Structural body of a robot's outer link. Elbow axis x = y = 0, nose toward −x, hub face z = 0. The inner link turns 6 mm below.

- Elbow: gear from below, pilot 110, sixteen M5 on 100; motor above, pilot 70, four M6 on 90, flange 16.5 over the gear; 72 × 7 seal between. Gear and motor in line within 0.05.
- Tool shaft at x = −450: bearing 60 across from below at z = −2, six M4 on 69; upper nut's carrier at z = 91.
- Belt drives at x = −166 (z = 58) and −245 (z = 83), each on M6 screws at ±21, ±48. Belts run to the shaft between z = 26 and 73.
- Moulded cover from z = 64 up.
- Stop pins, 19 mm, on the inner link, 122 from the elbow and ±14 off its centre line, reach z = 11; contact at 150 to 155°.

Loads: 1200 N along the shaft, 280 N m at the elbow. In a crash at full speed: 6 kN along the shaft from its end buffers; 290 to 450 J into a stop pin, which gives way from about 60 kN. If the shaft falls free with 20 kg: 24 kN down onto the upper nut's carrier. 1,500 a year.

Twist is the enemy: the shaft works 450 mm from the elbow, and an open trough is soft. So the trough is closed into two boxes, one just ahead of the elbow and one before the shaft, with 8 mm roofs and a bulkhead at each end. Arches in the front box let the belts through.

A356 gravity die cast suits this shape at 1,500 a year. Each box needs a sand core. Walls are about 10 mm thick up to the cover's seam and 5 to 6 above it, with 1° of draft or more.

Sixteen M5 screws at about 9 kN press 9000 / 33 = 273 MPa under their heads. As-cast metal would give way, so the casting is hardened to T6 before machining. Held in by the metal round it, it then bears nearly twice its yield of about 190 there, some 360 MPa.

The elbow's three seats are cut from below in one set-up, because the motor's bore runs through into the seal's.

Thin ribs tie the drive posts to the walls. A keel 70 mm wide under the belly meets the stop pins at 152°. Fins are cast across it. The pin is round and meets the keel's side over 11 mm of height. At 360 MPa, 60 kN needs 60,000 / (360 × 11) = 15 mm of its width, so it sinks in by about 4 mm: a full-speed strike dents the keel. Look the keel over for cracks before the arm runs again.

A free fall isn't yet shown to be safe. Held still, 24 kN would pull the open trough's rim, above the first slot between the fins, to 24,000 × 297 / 21,500 = 332 MPa, over T6's yield. The blow lasts only milliseconds and the joints give, so less arrives, but how much isn't known. Drop 20 kg through the full stroke on a first arm, and look its rim over for cracks. Until that has passed, prop the load before the shaft's brake is released.

CAD program (build123d, mm):

```python
"""Outer arm. Heights count from the robot's mounting face, so the hub face (z = 0 in the brief) is at z = 479 here.

J1 is the robot's shoulder and J2 the elbow; J3 and J4 are the belt drives at x = -245 and x = -166.
"""

import math
from collections import namedtuple
from functools import cache
from build123d import *

UP = (0, 0, 1)
DOWN = (0, 0, -1)
CENTRE = [(0, 0)]
PITCH = {3: 0.5, 4: 0.7, 5: 0.8, 6: 1.0, 8: 1.25, 16: 1.5}  # ISO 261 coarse; M16 is fine
TAP_DRILL = {3: 2.5, 4: 3.3, 5: 4.2, 6: 5.0, 8: 6.8, 16: 14.5}
CLEAR = {3: 3.4, 4: 4.5, 5: 5.5, 6: 6.6, 8: 9.0}  # ISO 273 medium
LEAD_IN, EDGE_BREAK = 0.5, 0.4  # chamfers at the mouths of fits, and on cut edges that a hand meets
DRAFT = 0.026  # 1.5 degrees
MARK_W = 4  # the zero marks of J1 and J2: a notch in each link, in line when the arm is straight


def ring(d, count, start=0, centre=(0, 0)):
    """Points on a bolt circle."""
    turns = [math.radians(start + 360 * k / count) for k in range(count)]
    return [(centre[0] + d / 2 * math.cos(a), centre[1] + d / 2 * math.sin(a)) for a in turns]


def pair(*points):
    """Each point and its twin across the middle plane."""
    return [(x, side * y) for x, y in points for side in (1, -1)]


def corners(x, y, about=0):
    return pair((about + x, y), (about - x, y))


def level(z, out=UP):
    return Plane((0, 0, z), x_dir=(1, 0, 0), z_dir=out)


Holes = namedtuple("Holes", "kind d depth face at")
ARM_2 = 450
Frame = namedtuple("Frame", "square pilot bolts screw shaft shoulder key rotor")
FRAME_80 = Frame(80, 70, 90, 6, 19, 25, 6, 46)
GEAR_BASE_D = 110
GEAR_RECESS = 1.5
GEAR_BASE_SCREWS = ring(100, 16, 11.25)
DRIVE_WALL = 16.5  # from the motor's flange to the circular spline
SEAL_D = 72
SEAL_H = 7


def drive_holes(motor_z):
    """The seats and screw holes of a wall that has a motor above it and a strain wave unit below.
    The motor's seat runs through into the seal's, so that all three seats are cut from below in one set-up."""
    motor, gear = level(motor_z), level(motor_z - DRIVE_WALL - GEAR_RECESS, DOWN)
    return [Holes("seat", GEAR_BASE_D, GEAR_RECESS, gear, CENTRE),
            Holes("seat", SEAL_D, SEAL_H, gear.offset(-GEAR_RECESS), CENTRE),
            Holes("seat bored", FRAME_80.pilot, DRIVE_WALL - SEAL_H, motor, CENTRE),
            Holes("drill", CLEAR[5], DRIVE_WALL + GEAR_RECESS, gear, GEAR_BASE_SCREWS),
            Holes("flat", 9.5, 6.5, motor, GEAR_BASE_SCREWS),
            Holes("tap", FRAME_80.screw, 10.5, motor, ring(FRAME_80.bolts, 4, 45))]


POST_D = 19
KEEL_Z = 479
J2_GEAR_Z = KEEL_Z + GEAR_RECESS
NOSE_Z, NOSE_D = 477, 90
SHROUD_BOLTS = 81
SHROUD_START = 60
SPLINE_RING_D = 60
SPLINE_RING_SCREWS = ring(69, 6, 30)
J3_X = -245
J3_PLATE_Z = 562
J4_X = -166
J4_PLATE_Z = 537
PLATE_SLOTS, JACK_Y, JACK_H, JACK_REACH = (21, 48), 48, 17, 52
CARRIER_SCREWS = pair((-40, 33), (43, 52))
ELBOW_R, NOSE_R, CHEEK_R, BEAK_R, BEAK_X, HAUNCH_R, TAIL_X, PLAN_CORNER = 78, 64, 85, 125, -517, 113, 79, 16
BELLY_Z = 492
SEAM_Z = 543
FLOOR_Z, DECK_Z, LIP_IN, LIP_PAD_IN, TUB_IN, BOSS_D = 498, 570, 4, 3.1, 9.5, 14
HUB_D, KEEL_HALF, KEEL_END, RAMP_END, SPINE_Z = 140, 35, -232, -262, 488
FIN_FIRST, FIN_PITCH, FIN_SLOTS, FIN_GAP, FIN_H = -153, 9, 9, 5, 8
KEEL_LUGS, TOOL_PADS, PAD_Z = pair((-76, 31)), pair((-378, 22)), 485
FRAME_FEET, PANEL_FEET, ARM_EARTH = corners(18, 63.5), pair((54, 38)), (-90, -60)
HUB_MARK = [(0, -62, KEEL_Z + 2), (0, -76, KEEL_Z + 2)]
LEAD_FEET = [(-90, 60), (-62, 60)]
JACK_POST = (J3_X - JACK_REACH - POST_D / 2, JACK_Y)  # J3's jack screw bears on a steel post
JACK_FLAT = (J4_X - JACK_REACH + 6, J4_PLATE_Z + JACK_H - 5)  # J4's on a flat: x of its middle and its floor
J2_MOTOR_Z = J2_GEAR_Z + DRIVE_WALL
COVER_WALL = 3
COVER_DRAFT = 0.02
SIDE_SCREW_Z, SIDE_SCREW_AT = 561, (44, 233, 422)
OUTER_HOLES = [*drive_holes(J2_MOTOR_Z),
               Holes("seat", SPLINE_RING_D, FLOOR_Z - NOSE_Z, level(NOSE_Z, DOWN), [(-ARM_2, 0)]),
               Holes("tap", 4, 11, level(NOSE_Z, DOWN), [(x - ARM_2, y) for x, y in SPLINE_RING_SCREWS]),
               Holes("tap", 3, 9, level(NOSE_Z, DOWN), ring(SHROUD_BOLTS, 3, -SHROUD_START, (-ARM_2, 0))),
               Holes("tap", 4, 8, level(PAD_Z, DOWN), TOOL_PADS),
               Holes("tap", 6, 15, level(J4_PLATE_Z), corners(*PLATE_SLOTS, J4_X)),
               Holes("tap", 6, 15, level(J3_PLATE_Z), corners(*PLATE_SLOTS, J3_X)),
               Holes("tap", 5, 12, level(DECK_Z), [*FRAME_FEET, *PANEL_FEET, *LEAD_FEET, ARM_EARTH]),
               Holes("tap", 6, 12, level(DECK_Z), [(x - ARM_2, y) for x, y in CARRIER_SCREWS]),
               Holes("tap", 8, 14, level(DECK_Z), [JACK_POST])]
ADD, CUT, KEEP = Mode.ADD, Mode.SUBTRACT, Mode.INTERSECT
STANDING = (Align.CENTER, Align.CENTER, Align.MIN)


def polygon(points):
    """A sketch through corners (x, y) or (x, y, radius)."""
    if sum(a[0] * b[1] - a[1] * b[0] for a, b in zip(points, [*points[1:], points[0]])) < 0:
        points = points[::-1]
    with BuildSketch() as sketch:
        Polygon(*(p[:2] for p in points), align=None)
        for x, y, radius in (p for p in points if len(p) == 3):
            fillet(sketch.vertices().sort_by_distance((x, y, 0))[0], radius)
    return sketch.sketch


def oblong(length, width, radius=0, at=(0, 0)):
    with BuildSketch() as sketch:
        with Locations(at):
            RectangleRounded(length, width, radius) if radius else Rectangle(length, width)
    return sketch.sketch


def slot(start, end, width):
    with BuildSketch() as sketch:
        SlotCenterPoint(((start[0] + end[0]) / 2, (start[1] + end[1]) / 2), end, width)
    return sketch.sketch


def prism(sketch, start, end, mode=ADD, plane=Plane.XY):
    return extrude(plane.offset(start) * sketch, amount=end - start, dir=plane.z_dir, mode=mode)


def drafted(sections, mode=ADD):
    """A body with straight flanks through (sketch, height) sections."""
    return loft([(Plane.XY.offset(z) * sketch).face() for sketch, z in sections], ruled=True, mode=mode)


def rod(d, start, end, at=CENTRE, mode=ADD, plane=Plane.XY, end_d=None):
    with Locations(*(plane.location * Pos(x, y, start) for x, y in at)):
        if end_d:
            Cone(d / 2, end_d / 2, end - start, align=STANDING, mode=mode)
        else:
            Cylinder(d / 2, end - start, align=STANDING, mode=mode)


def cut_holes(groups):
    for kind, d, depth, face, at in groups:
        rod(d, -depth, 0, at, CUT, face)
        if kind == "tap":
            rod(TAP_DRILL[d], -depth - 2 * PITCH[d], -depth, at, CUT, face)
        if kind == "ream":
            rod(d - 0.2, -depth - 1, -depth, at, CUT, face)
        if kind.startswith(("seat", "ream")):
            rod(d, -LEAD_IN, 0, at, CUT, face, d + 2 * LEAD_IN)
        if kind == "mouth":
            rod(d, -depth, 0, at, CUT, face, d + 2 * depth)


def cut_break(face, rim):
    """Breaks a face's edge along rim: lines and arcs in the face's plane, which have the face on their right."""
    start, way = rim[0] @ 0, rim[0] % 0
    corner = polygon([(-2 * EDGE_BREAK, EDGE_BREAK), (EDGE_BREAK, EDGE_BREAK), (EDGE_BREAK, -2 * EDGE_BREAK)])
    add(face * sweep(Plane(start, x_dir=Vector(UP).cross(way), z_dir=way) * corner, Wire(rim), transition=Transition.RIGHT, mode=Mode.PRIVATE), mode=CUT)


def cut_mark(ends, out):
    """A zero mark between the ends of its floor, open toward out."""
    prism(slot(*(p[:2] for p in ends), MARK_W), *sorted((ends[0][2], ends[0][2] + MARK_W * out[2])), CUT)


FLANK = math.asin((ELBOW_R - NOSE_R) / ARM_2)  # the flanks close in toward the nose by this angle
FLANK_OUT, FLANK_ALONG = Vector(-math.sin(FLANK), math.cos(FLANK)), Vector(-math.cos(FLANK), -math.sin(FLANK))


@cache
def plan_outline(inset):
    """The outer arm from above: a flat tail, round haunches, straight flanks, round cheeks and a bowed front."""
    hip, jowl = FLANK_OUT * (ELBOW_R - inset), Vector(-ARM_2, 0) + FLANK_OUT * (NOSE_R - inset)
    with BuildSketch() as sketch:
        with BuildLine():
            haunch, cheek = JernArc(hip, -FLANK_ALONG, HAUNCH_R - inset, -55), JernArc(jowl, FLANK_ALONG, CHEEK_R - inset, 60)
            Line(hip, jowl)
            mirror(about=Plane.XZ)
            for end in (haunch @ 1, cheek @ 1):
                Line(end, (end.X, -end.Y))
        make_face()
        with BuildSketch(mode=KEEP):
            with Locations((BEAK_X + BEAK_R, 0)):
                Circle(BEAK_R - inset)
                Rectangle(TAIL_X - inset - BEAK_X - BEAK_R, 2 * BEAK_R + 10, align=(Align.MIN, Align.CENTER))
        fillet([v for v in sketch.vertices() if not -ARM_2 - 20 < v.X < 20], PLAN_CORNER - inset)
    return sketch.sketch


def flank_faces(depth=0):
    """A face at each of the six screws in the cover's band, depth under the band's skin."""
    faces = []
    for along in SIDE_SCREW_AT:
        p = FLANK_OUT * (ELBOW_R - depth - COVER_DRAFT * (SIDE_SCREW_Z - SEAM_Z)) + FLANK_ALONG * (along - 2)
        faces += [Plane((p.X, side * p.Y, SIDE_SCREW_Z - COVER_DRAFT * depth), x_dir=(side * FLANK_ALONG.X, FLANK_ALONG.Y, 0),
                        z_dir=(FLANK_OUT.X, side * FLANK_OUT.Y, COVER_DRAFT)) for side in (1, -1)]
    return faces


LIP_HOLES = [Holes("tap through", 4, 8, face, CENTRE) for face in flank_faces(COVER_WALL)]
BOSSES = [(corners(*PLATE_SLOTS, J4_X), J4_PLATE_Z), (corners(*PLATE_SLOTS, J3_X), J3_PLATE_Z),
          ([JACK_POST, *FRAME_FEET, *PANEL_FEET, *LEAD_FEET, ARM_EARTH, *((x - ARM_2, y) for x, y in CARRIER_SCREWS)], DECK_Z)]
BOSS_RIB = 6  # thin ribs tie the drive plates' bosses to the walls, so that no lump freezes late there
J4_BUTTRESS_Z = 512  # above it the J4 plate's bosses stand free of the walls, and don't follow their twist
MOTOR_SEAT_D, HUB_FREE = 112, 150  # the hub stands free of the keel for so many degrees to each side
REAR_BOX, FRONT_BOX, ROOF_Z, ROOF_T = (-59, -126), (-296, -407), 560, 8  # from x to x
BULKHEAD_T, ARCH_T, CORE_HOLE_D, CORE_HOLES = 6, 10, 26, pair((sum(REAR_BOX) / 2, 28))
ARCH_HALF, ARCH_SILL_Z, ARCH_HIP_Z, ARCH_TOP_Z, ARCH_TOP_HALVES = 43, 502, 533, 555, (24, 34)


def across_tub(box, inset):
    back, front = box
    return oblong(back - front - 2 * inset, 2 * ELBOW_R, at=((back + front) / 2, 0))


def belt_arch(top_half, sill=ARCH_SILL_Z):
    side = [(ARCH_HALF, sill, 3), (ARCH_HALF, ARCH_HIP_Z, 10), (top_half, ARCH_TOP_Z, 4)]
    return polygon([*side, *((-y, z, r) for y, z, r in side[::-1])])


def torsion_boxes():
    """Roofs and bulkheads"""
    top = ROOF_Z + ROOF_T
    with BuildPart() as boxes:
        for box, wall in ((REAR_BOX, BULKHEAD_T), (FRONT_BOX, ARCH_T)):
            drafted([(across_tub(box, DRAFT * (z - top)), z) for z in (KEEL_Z, top)])
            back, front = box[0] - wall, box[1] + wall
            prism(polygon([(back, KEEL_Z), (back, ROOF_Z, 4), (front, ROOF_Z, 4), (front, KEEL_Z)]), -ELBOW_R, ELBOW_R, CUT, Plane.XZ)
        rod(CORE_HOLE_D, ROOF_Z, top, CORE_HOLES, CUT)
        for x, top_half in zip(FRONT_BOX, ARCH_TOP_HALVES):
            prism(belt_arch(top_half), x - ARCH_T - 1, x + ARCH_T + 1, CUT, Plane.YZ)
    return boxes.part


@cache
def outer_arm_casting(stock=0):
    """The casting before its holes, with stock on the faces that are machined."""
    def rib(start, end, width, z, more=0):
        drafted([(slot(start, end, width + 2 * DRAFT * (z - at)), at) for at in (FLOOR_Z - 1, z + more)], CUT)

    top = DECK_Z + stock
    with BuildPart() as room:
        drafted([(plan_outline(TUB_IN + DRAFT * (DECK_Z - FLOOR_Z)), FLOOR_Z), (plan_outline(TUB_IN - DRAFT * 4), DECK_Z + 4)])
        fillet(room.edges().group_by(Axis.Z)[0], 3)
        drafted([(oblong(38, 54, 8, (-119, 0)), KEEL_Z + 7), (oblong(40, 56, 9, (-119, 0)), FLOOR_Z + 1)])
        add(torsion_boxes(), mode=CUT)
        for places, z in BOSSES:
            for x, y in places:
                wall = (2 * x, 2 * y) if (x, y) in PANEL_FEET else (2 * x + ARM_2, 2 * y) if x < -ARM_2 else (x, 2 * y)
                rib((x, y), wall, BOSS_D if z == DECK_Z else BOSS_RIB, z, {DECK_Z: 5, J3_PLATE_Z: -2, J4_PLATE_Z: J4_BUTTRESS_Z - z}[z])
    with BuildPart() as keel:
        drafted([(oblong(-RAMP_END, 2 * KEEL_HALF, at=(RAMP_END / 2, 0)), KEEL_Z), (oblong(-RAMP_END, 2 * KEEL_HALF + 1, at=(RAMP_END / 2, 0)), BELLY_Z + 1)])
        prism(polygon([(KEEL_END, KEEL_Z), (RAMP_END, SPINE_Z + 1), (RAMP_END + 1, BELLY_Z + 1), (RAMP_END - 1, BELLY_Z + 1), (RAMP_END - 1, KEEL_Z)]), -50, 50, CUT, Plane.XZ)
        for k in range(FIN_SLOTS):
            x, half = FIN_FIRST - k * FIN_PITCH, FIN_GAP / 2
            prism(polygon([(x - half - 0.3, KEEL_Z), (x + half + 0.3, KEEL_Z), (x + half - 0.3, KEEL_Z + FIN_H, 1.5), (x - half + 0.3, KEEL_Z + FIN_H, 1.5)]), -50, 50, CUT, Plane.XZ)
    with BuildPart() as casting:
        drafted([(plan_outline(2), BELLY_Z), (plan_outline(0), SEAM_Z)])
        drafted([(plan_outline(LIP_IN), SEAM_Z), (plan_outline(LIP_IN + COVER_DRAFT * (top - SEAM_Z)), top)])
        add(keel.part)
        drafted([(slot((KEEL_END - 10, 0), (-ARM_2, 0), 60), SPINE_Z), (slot((KEEL_END - 10, 0), (-ARM_2, 0), 66), BELLY_Z + 1)])
        rod(24, KEEL_Z, BELLY_Z, KEEL_LUGS, end_d=26)
        rod(24, PAD_Z, BELLY_Z, TOOL_PADS, end_d=26)
        rod(HUB_D - 0.2 * stock, KEEL_Z - stock, BELLY_Z, end_d=HUB_D + 0.2 * (BELLY_Z - KEEL_Z))
        rod(NOSE_D - 0.2 * stock, NOSE_Z - stock, BELLY_Z, [(-ARM_2, 0)], end_d=NOSE_D + 0.2 * (BELLY_Z - NOSE_Z))
        add(room.part, mode=CUT)
        for face in flank_faces(LIP_PAD_IN):  # the cover clears the lip, and bears on a pad at each screw
            prism(polygon([(9, SEAM_Z - SIDE_SCREW_Z - 1), (7, 7), (-7, 7), (-9, SEAM_Z - SIDE_SCREW_Z - 1)]), -2, 0, plane=face)
        for places, z in BOSSES[:2]:
            rod(BOSS_D - 0.5 + 2 * DRAFT * (z - FLOOR_Z), FLOOR_Z, z + stock, places, end_d=BOSS_D - 0.5 - 2 * DRAFT * stock)
    return casting.part


def hub_rim():
    """The hub's milled face, and its edge from one of the keel's lugs round to the other."""
    return level(KEEL_Z, DOWN), [Edge.make_three_point_arc(*(ring(HUB_D, 1, turn)[0] for turn in (HUB_FREE, 0, -HUB_FREE)))]


with BuildPart() as arm:
    add(outer_arm_casting())
    nose, *_, deck = arm.faces().sort_by(Axis.Z)
    chamfer(nose.edges() + deck.outer_wire().edges(), EDGE_BREAK)
    cut_break(*hub_rim())
    rod(MOTOR_SEAT_D, J2_MOTOR_Z, FLOOR_Z + 1, mode=CUT)
    prism(slot((JACK_FLAT[0], JACK_Y - 6), (JACK_FLAT[0], JACK_Y + 6), 12), JACK_FLAT[1], DECK_Z, CUT)
    cut_mark(HUB_MARK, DOWN)
    cut_holes(OUTER_HOLES + LIP_HOLES)

result = arm.part
```
